A snake robot's link needs a removable half that bares its wiring while the neighbours stay fitted. We need 70 a year, used dry.

Datum: the link's joint, x to the tail, z along its axis. The cover lies at z < 0 inside a 56 mm round body and lifts off toward −z.

- Link ahead: its cheek, 19.5 mm in radius, lies over the joint from z = −19.25 outward. Its 2 mm teeth, at 5 mm pitch from z = 0, swing ±90° outside a ball of 28.5 mm radius round the joint; at 90° their tips come in to y = ±17.5.
- A fixed cap fills the nose: to x = 3.25 at full width, to 13.25 within y = ±19.6, to 16.5 within ±14.25.
- Servo: M2.5 threads at x = 8.25 and 32.25, y = ±14.25, z = −6.
- Connector: x 24 to 39, y ±11.5, down to z = −22.9.
- The link's other half, from z = 0 up: 2 mm dowels at x = 32.25, y = ±17.2, standing 2.9 mm proud, and an M2 insert at x = 41, y = −20.
- Next servo: x = 70, axis along y, faces at ±19: the output at −y, with a boss 8 mm across and 2 mm high, and the idler at +y, with a 9 mm bore that the wires come through; M2 threads on a 16 mm circle, slots of 3 mm.

A rung may press anywhere with 57 N.

Lifting off past a fixed cheek decides the outline. The front edge steps round the nose cap, and its nearest corner lies 19.8 mm from the joint's axis, outside the cheek's 19.5 mm. The cover therefore comes straight off when this joint and the next are straight.

It is printed in ABS on its parting face, so that the layers run along the fins and the fork. Fins are 2 mm thick, with slots of 3 mm for the neighbour's teeth. The slot floor lies 16 mm from the spine, 1.5 mm inside the tips.

Two arms lap over the cap's pads, so the front servo screws clamp cover and cap together. The 1.8 mm skin leaves room for the connector, and 1.2 mm walls part the rear screw heads from the wires.

At the back, half a fork carries five steel sleeves in reamed holes, three for the output and two for the idler. Two dowels and one sunk screw close the waist.

CAD program (CadQuery, mm):

```python
"""Link cover."""

import math
import cadquery as cq

LINK = 70
BODY_R = 28
WALL = 1.8  # three beads
PLAY = 0.25  # round what lies in a printed pocket
PUSH = 0.1  # a side, where a piece is pushed into place and then screwed
LEAD_IN = 0.4
ROOM_ROUND = 1  # in the hollow between fins and fork
FAR = 60  # a cut that runs right through
SERVO_L = 46.5
SERVO_W = 28.5
SERVO_NOSE = 11.25  # axis to the near end
SERVO_MID, SERVO_END = SERVO_L / 2 - SERVO_NOSE, SERVO_L - SERVO_NOSE
SIDE_X = 32.25
SIDE_PITCH = 24
SIDE_Z = 6
SIDE_ROWS = (SIDE_X - SIDE_PITCH, SIDE_X)
HORN_D = 20.5
HORN_FACE = 19
HORN_PCD = 16
BOSS_D = 8
CAP_BORE = 9
SLOT, FIN, TEETH = 3, 2, 5  # a tooth has 0.5 mm each side, for 0.1 at the screws, 0.1 at the horn and 0.2 in the prints
COMB_PITCH = SLOT + FIN
ROOT_R = BODY_R + 1  # slots and shoulders end here, and meet the neighbour 2 degrees past full travel
LIP_X, LIP_Y = 15, 4.5  # where the shoulder's lip ends over the cheek
LIP_MITRE = (24, 22.5)  # its blunt edge runs on toward this point
RAMP_L, RAMP_DROP = 7, 2  # lips and teeth fall toward their ends, so that a rung rides up them
NOSE_TOP = HORN_FACE - 0.5  # the flats over which the neighbour's cheeks turn
POCKET_TOP = NOSE_TOP - 1.2
ROOF_END, ROOF_STEP = 24, 2.2  # where the pocket's roof steps up into the hollow
FIN_RAMP = (3, 0.5)  # length and rise of the fins' lead, out of the ball
FLANK = 16  # floor of the slots along the servo
TOOTH_R, TOOTH_TIP, TOOTH_ROUND = BODY_R + 0.5, FLANK + 1.5, 1
SLEEVE_D, SLEEVE_L = 3, 3.2  # each screw clamps a sleeve onto horn or idler, metal on metal
SLEEVE_SINK, FORK_SINK = 3.2, 4.8  # the mouth of its hole
CHEEK_SEAT = HORN_FACE + SLEEVE_L
IDLER_CHEEK = HORN_FACE + PLAY  # the other cheek seats on the horn; here the sleeves bridge the gap
CHEEK_R = 19.5  # leaves a blunt rim
CHEEK_ROOM = CHEEK_R + 2  # the square foot of the shoulder that it turns under
RECESS_D = 21
CHEEK_HOLLOW = 13  # the cheeks are hollow up to this far from the axis
WAY_ROOF, WAY_W, WAY_ROUND = 25.6, 8.6, 1.5  # wire way in the idler cheek, and the round that the lead turns on
HORN_SCREWS = (45, 90, 135)  # degrees from the cheek's tip, in each shell
IDLER_SCREWS = (45, 90)  # clear of the wire way
M2_CLEAR, M2_SINK, M25_CLEAR, M25_SINK = 2.4, 4.4, 2.7, 5.2
HORN_SCREW_L, SIDE_SCREW_L, CLOSE_SCREW_L = 5, 10, 12
PRESS, SLIP = 0.03, 0.1  # reamed holes lie so much under what is pressed in, drilled ones so much over what slips in
SIDE_SEAT = SERVO_W / 2 + SIDE_SCREW_L - 2.5
CLOSE_SEAT = 8.5
NOTCH_Z = 15.5
DOWEL_D = 2
DOWEL_HOLE = 3.1
DOWEL_Y = 17.2
PILLAR_D = 7.2
PAD_L, PAD_H = 10, 10.5  # the pads that the side screws draw onto the servo
PADS = (SIDE_ROWS[0], SERVO_END - PAD_L / 2)
SINK_WALL = 1.2  # two beads between a rear screw's counterbore and the leads
SEAM_X, LAP_Y = PADS[0] - PAD_L / 2, 19.6  # the nose cap ends ahead of the fins, and the cover's arms lap over its pads
WAIST_SCREW = (41, -20)
REAR_DOWELS = ((SIDE_X, DOWEL_Y), (SIDE_X, -DOWEL_Y))


def half_ball(radius):
    """The lower half of a ball."""
    return (
        cq.Workplane()
        .moveTo(-radius, 0)
        .threePointArc((0, radius), (radius, 0))
        .close()
        .revolve(180, (0, 0, 0), (-1, 0, 0))
    )


def fin_slots():
    """The slots between the fins, down to the servo's flanks."""
    layers = (
        cq.Workplane("XZ", origin=(0, FAR, 0))
        .rarray(1, COMB_PITCH, 1, TEETH)
        .rect(2 * FAR, SLOT)
        .extrude(2 * FAR)
    )
    return (
        cq.Workplane("XZ")
        .cylinder(2 * FAR, ROOT_R)
        .intersect(layers)
        .cut(cq.Workplane().box(2 * FAR, 2 * FLANK, 2 * FAR))
    )


def lip_cut():
    """Ramps and blunts the shoulder's lip over the neighbour's cheek."""
    mitre_x, mitre_y = LIP_MITRE
    blunt = (
        cq.Workplane(origin=(0, 0, -NOSE_TOP))
        .polyline([(0, -mitre_y), (mitre_x, -mitre_y), (LIP_X, -LIP_Y), (LIP_X, LIP_Y), (mitre_x, mitre_y), (0, mitre_y)])
        .close()
        .extrude(-BODY_R)
    )
    return (
        cq.Workplane()
        .polyline([
            (LIP_X - RAMP_L, BODY_R - 2 * RAMP_DROP),
            (LIP_X + 2 * RAMP_L, BODY_R + RAMP_DROP),
            (LIP_X - RAMP_L, BODY_R + RAMP_DROP),
        ])
        .close()
        .revolve(180, (0, 0, 0), (-1, 0, 0))
        .cut(cq.Workplane().box(2 * FAR, 2 * FAR, 2 * NOSE_TOP))
        .union(blunt)
    )


def nose_room():
    """The hollow of the ball behind the front pads."""
    return half_ball(BODY_R - WALL).intersect(
        cq.Workplane(origin=(PADS[0] + PAD_L / 2, 0, 0))
        .box(FAR, 2 * FAR, 2 * POCKET_TOP, centered=(False, True, True))
    )


def finned_half():
    """Half a link with its nose hollowed: ball, fins, shoulders and the tube behind them."""
    start = SEAM_X + PLAY
    diagonal = BODY_R * math.sqrt(0.5)
    cheek_room = (  # the neighbour's cheeks turn here
        cq.Workplane("XZ")
        .cylinder(2 * FAR, ROOT_R)
        .intersect(cq.Workplane().box(2 * CHEEK_ROOM, 2 * FAR, 2 * FAR))
        .cut(cq.Workplane().box(2 * FAR, 2 * FAR, 2 * NOSE_TOP))
    )
    return (
        cq.Workplane()
        .moveTo(start, 0)
        .lineTo(start, BODY_R - FIN_RAMP[1])
        .lineTo(start + FIN_RAMP[0], BODY_R)
        .lineTo(LINK, BODY_R)
        .threePointArc((LINK + diagonal, diagonal), (LINK + BODY_R, 0))
        .close()
        .revolve(180, (0, 0, 0), (-1, 0, 0))
        .cut(fin_slots())
        .union(half_ball(BODY_R))
        .cut(cheek_room)
        .cut(lip_cut())
        .cut(nose_room())
    )


def cap_outline():
    """What belongs to the nose cap: the front of the ball, the front pads and the roof between them."""
    outline = cq.Workplane()
    for end, half_width in (
        (SEAM_X + PLAY, FAR),
        (SEAM_X + PAD_L + PLAY, LAP_Y + PUSH),
        (CHEEK_R + 2 * PLAY, SERVO_W / 2 + PLAY),
    ):
        outline = outline.union(
            cq.Workplane(origin=(end - FAR, 0, 0))
            .box(FAR, 2 * half_width, 2 * HORN_FACE, centered=(False, True, True))
        )
    return outline


def pillar():
    """A pillar round the closing screw, webbed out to the wall."""
    x, y = WAIST_SCREW
    return (
        cq.Workplane(origin=(x, y - BODY_R, -FAR))
        .slot2D(2 * BODY_R + PILLAR_D, PILLAR_D, 90)
        .extrude(2 * FAR)
    )


def waist_room():
    """The hollow behind the fins and the lip's ramp, less the rear pads and the walls behind their counterbores."""
    radius, front = BODY_R - WALL, LIP_X - WALL
    sink_walls = (
        cq.Workplane()
        .pushPoints([(SIDE_X, way * (SIDE_SEAT - SINK_WALL + FAR / 2)) for way in (1, -1)])
        .box(M25_SINK + 2 * SINK_WALL, FAR, 2 * PAD_H)
    )
    return (
        cq.Workplane("YZ", origin=(front, 0, 0))
        .moveTo(-radius, 0)
        .threePointArc((0, -radius), (radius, 0))
        .close()
        .extrude(LINK - front)
        .cut(cq.Workplane("XZ").cylinder(2 * FAR, ROOT_R + WALL))
        .edges("%BSPLINE")
        .fillet(ROOM_ROUND)
        .cut(
            cq.Workplane(origin=(LIP_X + RAMP_L - FAR, 0, 0))
            .box(FAR, 2 * FAR, 2 * FAR, centered=(False, True, True))
        )
        .cut(cq.Workplane(origin=(PADS[1], 0, 0)).box(PAD_L, 2 * FAR, 2 * PAD_H))
        .cut(sink_walls)
    )


def fork_wall():
    """What stays solid at a fork: the wall behind the teeth, the cheeks' inner walls and their ends."""
    return (
        cq.Workplane(origin=(LINK, 0, 0))
        .cylinder(2 * FAR, ROOT_R + WALL)
        .intersect(cq.Workplane(origin=(LINK, 0, 0)).box(2 * FAR, 2 * (HORN_FACE + WALL), 2 * FAR))
        .union(
            cq.Workplane(origin=(LINK - CHEEK_HOLLOW, 0, 0))
            .box(FAR, 2 * FAR, 2 * FAR, centered=(False, True, True))
        )
    )


def up_to_fork(hollow):
    """Ends a hollow at the fork's wall, and rounds the wedge that this leaves under the skin."""
    wedge = cq.selectors.BoxSelector(
        (LINK - ROOT_R - WALL, -BODY_R, -BODY_R), (LINK, BODY_R, -BODY_R / 2)
    )
    return hollow.cut(fork_wall()).edges(wedge).fillet(ROOM_ROUND)


def servo_pocket():
    """The servo's pocket with its lead-in, the windows for horn and idler, and the side screws' holes."""
    pads = (
        cq.Workplane()
        .pushPoints([(x, way * ((SERVO_W + WALL) / 2 + PUSH)) for x in PADS for way in (1, -1)])
        .box(PAD_L, WALL, 2 * PAD_H)
    )
    lead_in = (
        cq.Workplane(origin=(SERVO_MID, 0, 0))
        .box(SERVO_L + 2 * (PLAY + LEAD_IN), SERVO_W + 2 * (PLAY + LEAD_IN), 4 * LEAD_IN)
        .faces("<Z")
        .edges()
        .chamfer(2 * LEAD_IN)
    )
    rows = [(x, 0) for x in SIDE_ROWS]
    pocket = (
        cq.Workplane(origin=(SERVO_MID, 0, 0))
        .box(SERVO_L + 2 * PLAY, SERVO_W + 2 * PLAY, 2 * POCKET_TOP)
        .union(
            cq.Workplane(origin=(ROOF_END, 0, 0))
            .box(SERVO_END - ROOF_END, SERVO_W + 2 * PLAY, 2 * (POCKET_TOP + ROOF_STEP), centered=(False, True, True))
        )
        .cut(pads)
        .union(lead_in)
        .union(cq.Workplane().cylinder(2 * HORN_FACE, HORN_D / 2 + 2 * PLAY))
        .union(
            cq.Workplane("XZ", origin=(0, SIDE_SEAT, -SIDE_Z))
            .pushPoints(rows)
            .circle(M25_CLEAR / 2)
            .extrude(2 * SIDE_SEAT)
        )
    )
    for way in (1, -1):
        pocket = pocket.union(
            cq.Workplane("XZ", origin=(0, way * SIDE_SEAT, -SIDE_Z))
            .pushPoints(rows)
            .circle(M25_SINK / 2)
            .extrude(-way * BODY_R)
        )
    return pocket


def comb_teeth():
    """The fork's teeth, with ramped and rounded tips, clear of the next link's nose and flanks."""
    tip = LINK - TOOTH_TIP
    layers = (
        cq.Workplane(origin=(LINK, 0, -FAR))
        .rarray(1, COMB_PITCH, 1, TEETH)
        .rect(2 * FAR, FIN)
        .extrude(2 * FAR)
    )
    return (
        cq.Workplane()
        .polyline([(tip - 2 * RAMP_L, 0), (tip, 0), (tip, BODY_R - RAMP_DROP), (tip - 2 * RAMP_L, BODY_R + RAMP_DROP)])
        .close()
        .revolve(360, (0, 0, 0), (1, 0, 0))
        .faces(">X")
        .edges()
        .fillet(TOOTH_ROUND)
        .intersect(layers)
        .cut(cq.Workplane(origin=(LINK, 0, 0)).sphere(TOOTH_R))
    )


def wire_way():
    """From the idler's bore into the hollow of the cheek, over a round."""
    bore, floor = CAP_BORE / 2, HORN_FACE + WALL
    return (
        cq.Workplane(origin=(LINK, 0, -WAY_W / 2))
        .polyline([(0, 0), (0, WAY_ROOF), (-CHEEK_HOLLOW, WAY_ROOF), (-CHEEK_HOLLOW, floor), (-bore, floor), (-bore, 0)])
        .close()
        .extrude(WAY_W)
        .edges(cq.selectors.NearestToPointSelector((LINK - bore, floor, 0)))
        .fillet(WAY_ROUND)
        .union(cq.Workplane("XZ", origin=(LINK, 0, 0)).circle(bore).extrude(-WAY_ROOF))
    )


def fork_screw(way, angle):
    """The hole of a screw that holds the cover on the next horn (way -1) or idler (way 1)."""
    sleeve_r, mouth_r, sink_r = (SLEEVE_D - PRESS) / 2, SLEEVE_SINK / 2, FORK_SINK / 2
    profile = [
        (0, CHEEK_SEAT - HORN_SCREW_L),
        (sleeve_r, CHEEK_SEAT - HORN_SCREW_L),
        (sleeve_r, CHEEK_SEAT - (mouth_r - sleeve_r)),
        (mouth_r, CHEEK_SEAT),
        (sink_r, CHEEK_SEAT),
        (sink_r, CHEEK_SEAT + BODY_R),
        (0, CHEEK_SEAT + BODY_R),
    ]
    turn = math.radians(angle)
    return (
        cq.Workplane()
        .polyline([(r, way * y) for r, y in profile])
        .close()
        .revolve(360, (0, 0, 0), (0, 1, 0))
        .translate((LINK + HORN_PCD / 2 * math.cos(turn), 0, -HORN_PCD / 2 * math.sin(turn)))
    )


def fork_gap():
    """The gap between the cheeks with its lead-in, the horn's recess and pilot bore, the wire way and the sleeves' holes."""
    gap = cq.Workplane(origin=(LINK, 0, 0)).cylinder(2 * FAR, ROOT_R)
    for y in (-HORN_FACE, IDLER_CHEEK + BODY_R):  # the cheeks
        gap = gap.cut(
            cq.Workplane("XZ", origin=(LINK / 2, y, 0))
            .slot2D(LINK + 2 * CHEEK_R, 2 * CHEEK_R)
            .extrude(BODY_R)
        )
    lead_in = (
        cq.Workplane("YZ", origin=(LINK - RECESS_D / 2 - WALL, 0, 0))
        .pushPoints([(LEAD_IN - HORN_FACE, 0), (IDLER_CHEEK - LEAD_IN, 0)])
        .polygon(4, 4 * LEAD_IN)
        .extrude(FAR)
    )
    gap = (
        gap.cut(comb_teeth())
        .union(lead_in)
        .union(cq.Workplane("XZ", origin=(LINK, 0, 0)).circle(BOSS_D / 2 + PUSH).extrude(BODY_R))
        .union(cq.Workplane("XZ", origin=(LINK, -CHEEK_SEAT, 0)).circle(RECESS_D / 2).extrude(BODY_R))
        .union(wire_way())
    )
    for way, angles in ((-1, HORN_SCREWS), (1, IDLER_SCREWS)):
        for angle in angles:
            gap = gap.union(fork_screw(way, angle))
    return gap


def closing_holes():
    """The sunk screw hole and the dowels' holes."""
    seat = (*WAIST_SCREW, -CLOSE_SEAT)
    return (
        cq.Workplane(origin=seat)
        .circle(M2_CLEAR / 2)
        .extrude(CLOSE_SCREW_L)
        .union(cq.Workplane(origin=seat).circle(M2_SINK / 2).extrude(-BODY_R))
        .union(cq.Workplane().pushPoints(REAR_DOWELS).cylinder(2 * DOWEL_HOLE, (DOWEL_D + SLIP) / 2))
    )


def notch():
    """Opens the counterbore away from the spine."""
    x, y = WAIST_SCREW
    return (
        cq.Workplane(origin=(x, y - M2_SINK, -NOTCH_Z))
        .slot2D(3 * M2_SINK, M2_SINK, 90)
        .extrude(-BODY_R)
    )


room = up_to_fork(waist_room()).cut(pillar())
shell = (
    finned_half()
    .cut(cap_outline())
    .cut(room)
    .cut(servo_pocket())
    .cut(fork_gap())
    .cut(closing_holes())
    .cut(notch())
)

result = shell
```
